- Holds six live studs in the metal terminal box of a 220/380 V motor and keeps them apart.
- Datum: the tops of two posts in the box, 56 mm apart, each with an M4 thread. The board rests on them; the box's floor lies 8.2 below.
- Studs: M4 x 16 hexagon screws, heads 7 across flats and 2.8 high, pointing up. They stand in two rows of three, at 16 mm both ways, centred between the posts, with the rows parallel to the line of the posts.
- Links 8 wide join studs across or along the rows, with their undersides at 12.
- An earth screw with a 9 mm washer stands 30 along and 13 to the side of the centre.
- Nuts are tightened from above with one spanner. The board gets as hot as the motor.

Nuts clamp on this board for years in a warm box, and a thermoplastic would creep and let them loosen. It is therefore pressed from BMC, a glass-filled thermoset that also insulates well.

The body is 46 x 30 mm and 8 thick. Hexagon pockets in the underside, 4.5 deep and 0.4 over the heads, keep the studs from turning, so one spanner is enough. The heads lie 1.7 inside the underside, which puts 9.9 mm of air between them and the metal floor.

On top, ribs 1.8 wide run between all six studs. They lengthen the path that a leakage current must creep along. At 11 mm above the posts they stay 1 mm under the links, which can so lie either way.

Two ears, 4 thick and 10 wide, reach the posts. They are narrower than the body, and so leave the earth screw free.

The model, in CadQuery:

```python
"""Terminal board."""

import math
import cadquery as cq

M4_CLEAR = 4.5
STUD_PITCH, BOARD_L, BOARD_W, BOARD_H, BOARD_EAR_T, BOARD_SCREW_AT, STUD_POCKET = 16, 46, 30, 8, 4, 28, 4.5
TERMINALS = {name: ((k % 3 - 1) * STUD_PITCH, (k // 3 - 0.5) * STUD_PITCH) for k, name in enumerate(("U1", "V1", "W1", "W2", "U2", "V2"))}
NUT_S = 7


def slope(length, angle):
    return length * math.tan(math.radians(angle))


def rounded(long, wide, r):
    return cq.Sketch().rect(long, wide).vertices().fillet(r)


def pad(long, wide, high, r=0.8, lean=2):
    """A drafted block with its top, of the given size, on z = 0."""
    s = slope(high, lean)
    return (
        cq.Workplane("XY", origin=(0, 0, -high))
        .placeSketch(rounded(long + 2 * s, wide + 2 * s, r + s))
        .extrude(high, taper=lean)
    )


POSTS = [(-BOARD_SCREW_AT, 0), (BOARD_SCREW_AT, 0)]

board = cq.Workplane("XY").placeSketch(rounded(BOARD_L, BOARD_W, 3)).extrude(BOARD_H, taper=1)

# ears
ears = cq.Workplane("XY").slot2D(2 * BOARD_SCREW_AT + 10, 10).extrude(BOARD_EAR_T, taper=1)
board = board.union(ears)

# creepage ribs, lower than the links
for side in (-1, 1):
    board = board.union(pad(1.8, BOARD_W - 2, 3.5).translate((side * STUD_PITCH / 2, 0, BOARD_H + 3)))
board = board.union(pad(BOARD_L - 2, 1.8, 3.5).translate((0, 0, BOARD_H + 3)))

# pockets that keep the studs from turning
pockets = (
    cq.Workplane("XY")
    .pushPoints(list(TERMINALS.values()))
    .polygon(6, (NUT_S + 0.4) / math.cos(math.radians(30)))
    .extrude(STUD_POCKET, taper=1)
)
holes = (
    cq.Workplane("XY")
    .pushPoints([*TERMINALS.values(), *POSTS])
    .circle((M4_CLEAR + 0.1) / 2)
    .extrude(BOARD_H, taper=1)
)

result = board.cut(pockets).cut(holes)
```
